Lead 630 A from the first pole's moving contact to its cable terminal, past the other poles; 3,000 a year. In mm, x right, y back, z up.

Contact end: a blade 8 thick, centred on z 150, x 184–208, with its tip facing forward at y 174.5. Sprung fingers slide onto its right edge, over the first 10.5 from the tip; they rest 7 apart. Iron yokes pass close to the tip's right corner, so keep the last 6 there clear.

Supports: the flat run lies between y 200 and 208, held by 4.8 screws at x/z 198/104 and 476/70.

Terminal: an M12 bolt at 536/70, bar end 20 beyond. A current sensor with a 33 × 9 window surrounds the run at x 494.5–512.5.

Neighbours at 500 V: blades up to z 42 below, and the next pole's bar from z 102 upwards, right of x 304. Behind the run, the heads of M8 bolts at x/z 270/70, 320/70 and 370/70 reach forward to y 216.7. Keep at least 10 from all of these.

The sensor's window and the 8 mm gap between y 200 and 208 suggest a bar of 32 × 8 mm. It carries 630 / 256 = 2.5 A/mm², 3.0 beside a 5.5 mm screw hole and 3.3 in the 24 mm blade. Pure copper keeps it cool.

The way to the right is a corridor between z 42 and 102. So the bar drops from the contact and then runs level at z 54–86, with 12 mm of air below and 16 mm above. One L-shaped cut does this without a joint.

Behind the run, a bare back leaves only 8.7 mm of air to the bolt heads, 1.3 mm too little. So a 30 × 32 mm piece of 0.125 mm polyimide film, which stands the bar's heat, is stuck on the back in front of each of the three heads, centred on it. From a head's corner, 7.5 mm off its middle, the shortest way round the film is 7.5 mm sideways and 8.7 mm forward: √(7.5² + 8.7²) = 11.5 mm through air.

The blade, 24 mm wide, is folded forward at the top of the L. Its inside radius is 10 mm, more than the thickness, so the copper does not crack.

The blade's right edge is ground back 1 mm on each face at 25 degrees, to lead the fingers on. Its tip corner is cut off by 6 mm for the yokes.

It is laser-cut, folded on the brake and silver-plated; the film goes on last.

CAD program (OpenSCAD, mm):

```openscad
// Load bar L1.
// After plating, 30 x 32 pieces of 0.125 polyimide film are stuck on its back, centred on x/z 270/70, 320/70 and 370/70.

$fn = 96;

CLEAR = 5.5;
BAR_W = 32;
BAR_T = 8;
BAR_R = 10;
FUSE_X = 200;
FUSE_Z = 122;
CLIPS_APART = 80;
PLUG_RISE = 32;
TERMINAL_X = 536;
TERMINAL_Z = 70;
TERMINAL_HOLE = 13.5;
BAR_TIP = 174.5;
LOAD_Y = 200;
BLADE_X = [-16, 8];
BLADE_CORNER = 6;
BLADE_BEVEL = [1, 25];  // a bevel is height and angle
BEVEL_L = 14;
JAW_RISE = 28;
LOAD_ROW = FUSE_Z + (CLIPS_APART + BAR_W) / 2 - JAW_RISE;
LOAD_SCREWS = [[198, 104], [476, 70]];
eps = 0.01;

function unit(v) = v / norm(v);

// The points of corner c between its neighbours a and b, rounded to radius r.
function rounded(a, c, b, r) =
    r == 0 ? [c] :
    let (
        p = unit(a - c),
        q = unit(b - c),
        turn = 180 - acos(p * q),
        side = sign(p[1] * q[0] - p[0] * q[1]),
        centre = c + unit(p + q) * r / cos(turn / 2),
        from = c + p * r * tan(turn / 2) - centre,
        start = atan2(from[1], from[0]),
        steps = ceil($fn * turn / 360)
    )
    [for (k = [0 : steps])
        let (t = start + side * turn * k / steps)
        centre + r * [cos(t), sin(t)]];

function xy(c) = [c[0], c[1]];

// A polygon; a corner's third number is its own radius.
module outline(corners) {
    n = len(corners);
    polygon([for (i = [0 : n - 1])
        each rounded(xy(corners[(i + n - 1) % n]), xy(corners[i]),
                     xy(corners[(i + 1) % n]), corners[i][2])]);
}

// Extrudes an XZ profile from y = start to y = end.
module along_y(start, end)
    translate([0, end, 0]) rotate([90, 0, 0])
        linear_extrude(end - start) children();

// A bent section: its outer corner, and how far its two legs reach forward and down from there.
module angle_section(corner, legs, thickness, radius) {
    u = corner[0];
    v = corner[1];
    a = legs[0];
    b = legs[1];
    outline([
        [u, v, radius + thickness],
        [u - a, v, 0],
        [u - a, v - thickness, 0],
        [u - thickness, v - thickness, radius],
        [u - thickness, v - b, 0],
        [u, v - b, 0]
    ]);
}

// The corner that faces the yokes is cut off, and the edge that meets the fingers is ground to a lead-in.
module dress_blade(x, z, tip) {
    edge = x + BLADE_X[1];
    height = BLADE_BEVEL[0];
    slope = tan(BLADE_BEVEL[1]);

    translate([0, 0, z - BAR_T / 2 - eps])
        linear_extrude(BAR_T + 2 * eps)
            polygon([
                [edge + eps, tip - eps],
                [edge + eps, tip + BLADE_CORNER + eps],
                [edge - BLADE_CORNER - eps, tip - eps]
            ]);

    along_y(tip - eps, tip + BEVEL_L)
        for (s = [-1, 1])
            translate([edge, z + s * BAR_T / 2])
                polygon([
                    [eps, s * eps],
                    [-(height + eps) / slope, s * eps],
                    [eps, -s * (height + eps * slope)]
                ]);
}

// A flat bar whose front lies at y = face, with its contact blade bent forward.
module bar(x, z, face, corners) {
    difference() {
        union() {
            translate([x + BLADE_X[0], 0, 0]) rotate([90, 0, 90])
                linear_extrude(BLADE_X[1] - BLADE_X[0])
                    angle_section([face + BAR_T, z + BAR_T / 2],
                                  [face + BAR_T - BAR_TIP, PLUG_RISE], BAR_T, BAR_R);
            along_y(face, face + BAR_T) outline(corners);
        }
        dress_blade(x, z, BAR_TIP);
        along_y(face - eps, face + BAR_T + eps) {
            translate([TERMINAL_X, TERMINAL_Z]) circle(d = TERMINAL_HOLE);
            for (p = LOAD_SCREWS) translate(p) circle(d = CLEAR);
        }
    }
}

half = BAR_W / 2;
end = TERMINAL_X + 20;
level = LOAD_ROW - PLUG_RISE;

// The bar drops from the contact, then runs under the other poles' bars.
corners = [
    [FUSE_X - half, TERMINAL_Z - half, 10],
    [end, TERMINAL_Z - half, 3],
    [end, TERMINAL_Z + half, 3],
    [FUSE_X + half, TERMINAL_Z + half, 4],
    [FUSE_X + half, level + half, 0],
    [FUSE_X - half, level + half, 0]
];

bar(FUSE_X, LOAD_ROW, LOAD_Y, corners);
```
